A stepping dial must prove at every stop that it stands within 0.3° of its place. Seven identical pieces under it interrupt a small fork light barrier. All heights are below the dial's underside.

Each piece sits in a radial seat 10.1 mm wide and 1 mm deep, with round ends centred on radii 116 and 149. An M4 countersunk screw comes down through the dial at radius 149. The barrier's gap runs from radius 113 to 119, its floor lies at 8 mm and its beam at 4.2 mm, and its arms reach up to 1.8 mm. At radius 136 an inductive sensor with 2 mm range looks up from 7 mm; it must not notice these pieces. A fixed track lies at 7 mm, from radius 128 outward. The dial takes a step in about half a second. Fourteen a year.

The angle sets the blade. At radius 116, 0.3° is 0.6 mm, so a blade 1.2 mm wide darkens the beam only within 0.3° either way. It is 3 mm long radially, which leaves 1.5 mm to each arm of the barrier, and hangs to 6.2 mm, 2 mm past the beam.

The screw is 33 mm further out, so a bridge joins the two. It is 2 mm thick, 1 mm of it in the seat, and passes 0.8 mm over the barrier's arms. Over the inductive sensor it stays 6 mm away, three times the range. A full-depth bar would trigger it.

At the screw a round foot, 10 mm across, gives 7.2 mm of M4 thread and stays 0.8 mm clear of the track. The 10 mm wide body fits the seat, which keeps the blade from swinging. I mill it from C45 in one piece and blacken it.

The model, in FreeCAD:

```python
"""Position stud. The origin lies on the screw's axis, at the foot's lower end; x points away from the dial's axis, z up. The dial's underside lies at z = 6.2."""

import FreeCAD as App
import Part
from FreeCAD import Vector

NEST_T = 6.2
STUD_R = 149
STUD_TIP_R = 116
STUD_W = 10
STUD_SINK = 1
STUD_BRIDGE = 2
BLADE_W = 1.2
BLADE_L = 3

STUD_SPAN = STUD_R - STUD_TIP_R
STUD_H = NEST_T + STUD_SINK
FOOT_H = STUD_H - STUD_BRIDGE

foot = Part.makeCylinder(STUD_W / 2, STUD_H)
bridge = Part.makeBox(STUD_SPAN, STUD_W, STUD_BRIDGE, Vector(-STUD_SPAN, -STUD_W / 2, FOOT_H))
tip = Part.makeCylinder(STUD_W / 2, STUD_BRIDGE, Vector(-STUD_SPAN, 0, FOOT_H))
blade = Part.makeBox(BLADE_L, BLADE_W, FOOT_H, Vector(-STUD_SPAN - BLADE_L / 2, -BLADE_W / 2, 0))

body = foot.multiFuse([bridge, tip, blade]).removeSplitter()
body = body.cut(Part.makeCylinder(4 / 2, STUD_H))

result = body
Part.show(result)
```
